This housing holds the spindle and motor of a robot's suction cup. Datum: spin axis, z from the wall.
- Cup: face at z = 44 with M4 inserts at (±19, ±28); bore 38.4 mm down to z = 31.7, then 30.4 mm. An O-ring 38 x 3 lies in a seat 2.3 mm deep under the face; another, 30 x 3, lies on the step and needs 2.3 mm of height.
- Water, 1 L/min, comes in and leaves at z = 38 through 4 mm ducts on opposite sides.
- Two 608 bearings (22 x 7 mm) at z = 29 and 55, held by a 22 mm bore circlip.
- Shaft seal 12 x 19 x 5 at z = 22; vacuum below it. A hub spins up to z = 17.5.
- Stator above z = 51: bore 30 mm, 3 mm pin at (0, 18), 50 W of heat, peak torque 3.2 N m.
- Motor leads enter at x = −27.5, so stay within x = ±26 above the cup.
- Twelve a year.

Everything round the spindle must share one axis, and the heat has to get out. So I turn the housing from 6061-T6, which conducts well, and then mill the flats and screw seats.

A 30 mm neck carries the stator, with 4 mm of wall round the 22 mm bearing bore. Heat runs down it to a groove 4 mm wide and 4 mm deep at z = 36 to 40, where the feed water passes right round. The O-rings seal above and below, squeezed from 3 to 2.3 mm.

Inside, a shoulder at z = 29 and the circlip hold the bearings. The seal has its own 19 mm seat under them, and the housing ends 1 mm above the spinning hub.

The flange is 7 mm thick and 78 mm long, but cut to 50 mm in width so that the motor leads pass beside it. The pin takes 3.2 N m at 18 mm, or 178 N, if the stator's bond should slip.

CAD program (CadQuery, mm):

```python
"""Bearing housing."""

import cadquery as cq

CLEAR = {3: 3.4, 4: 4.5, 5: 5.5, 6: 6.6, 22: 22.3}  # clearance holes, M3 to M6 by ISO 273; this housing uses only the one for M4
SINK = {4: (8, 4.4), 6: (11, 6.5)}  # counterbores for ISO 4762: diameter, depth
EDGE = 0.5


def mirrored(x, y):
    return [(sx * x, sy * y) for sx in (-1, 1) for sy in (-1, 1)]


PAD_H = 44  # seat for the housing
WATER_DUCT = 4
JACKET_D = 38
JACKET_LOW = 34
JACKET_H = 38
FLANGE_D, FLANGE_W, FLANGE_TOP, HOUSING_LOW, HOUSING_TOP, SPIGOT_D, NECK_D = 78, 50, 51, 18.5, 66, 30, 30
HOUSING_SCREWS = mirrored(19, 28)
BEARING_D = 22
BEARING_W = 7
BEARING_LOW = 29
SPACER_L = 19
BEARING_TOP = BEARING_LOW + 2 * BEARING_W + SPACER_L
SEAL_D = 19
SEAL_LOW = 22
LIP_D = 14
BORE_GROOVE = (23, 1.1)  # DIN 472 22 x 1
STATOR_PIN, STATOR_PIN_AT = (3, 8), (0, 18)


def revolved(points):
    """A closed outline of (radius, height), revolved about z."""
    return cq.Workplane("XZ").polyline(points).close().revolve(360, (0, 0), (0, 1))


HOUSING_SPIGOT = [
    (SPIGOT_D / 2 - 1, HOUSING_LOW), (SPIGOT_D / 2, HOUSING_LOW + 1), (SPIGOT_D / 2, JACKET_LOW),
    (JACKET_D / 2 - EDGE, JACKET_LOW), (JACKET_D / 2, JACKET_LOW + EDGE), (JACKET_D / 2, PAD_H),
]
JACKET_GROOVE = (JACKET_H - WATER_DUCT / 2, JACKET_H + WATER_DUCT / 2)
HOUSING_NECK = [(NECK_D / 2 - EDGE, HOUSING_TOP), (NECK_D / 2, HOUSING_TOP - EDGE), (NECK_D / 2, FLANGE_TOP)]
HOUSING_INSIDE = [
    (BEARING_D / 2 + EDGE, HOUSING_TOP), (BEARING_D / 2, HOUSING_TOP - EDGE), (BEARING_D / 2, BEARING_LOW),
    (SEAL_D / 2 + EDGE, BEARING_LOW), (SEAL_D / 2, BEARING_LOW - 1.5), (SEAL_D / 2, SEAL_LOW), (LIP_D / 2, SEAL_LOW), (LIP_D / 2, HOUSING_LOW),
]


def make_bearing_housing():
    """Its neck centres the stator on the bearings, and leads the motor's heat to the groove in which the feed water runs"""
    water_groove = (
        cq.Workplane("XY", origin=(0, 0, JACKET_GROOVE[0]))
        .circle(JACKET_D / 2)
        .circle(SPIGOT_D / 2)
        .extrude(WATER_DUCT)
    )
    ring_groove = cq.Workplane("XY", origin=(0, 0, BEARING_TOP)).circle(BORE_GROOVE[0] / 2).extrude(BORE_GROOVE[1])
    return (
        revolved([*HOUSING_SPIGOT, (FLANGE_D / 2, PAD_H), (FLANGE_D / 2, FLANGE_TOP), *HOUSING_NECK[::-1], *HOUSING_INSIDE])
        .intersect(cq.Workplane("XY").box(FLANGE_W, 2 * FLANGE_D, 3 * HOUSING_TOP))
        .cut(water_groove)
        .cut(ring_groove)
        .copyWorkplane(cq.Workplane("XY", origin=(0, 0, FLANGE_TOP)))
        .pushPoints(HOUSING_SCREWS)
        .cboreHole(CLEAR[4], *SINK[4], depth=FLANGE_TOP - PAD_H)
        .pushPoints([STATOR_PIN_AT])
        .hole(STATOR_PIN[0], STATOR_PIN[1] / 2)
    )


result = make_bearing_housing()
```
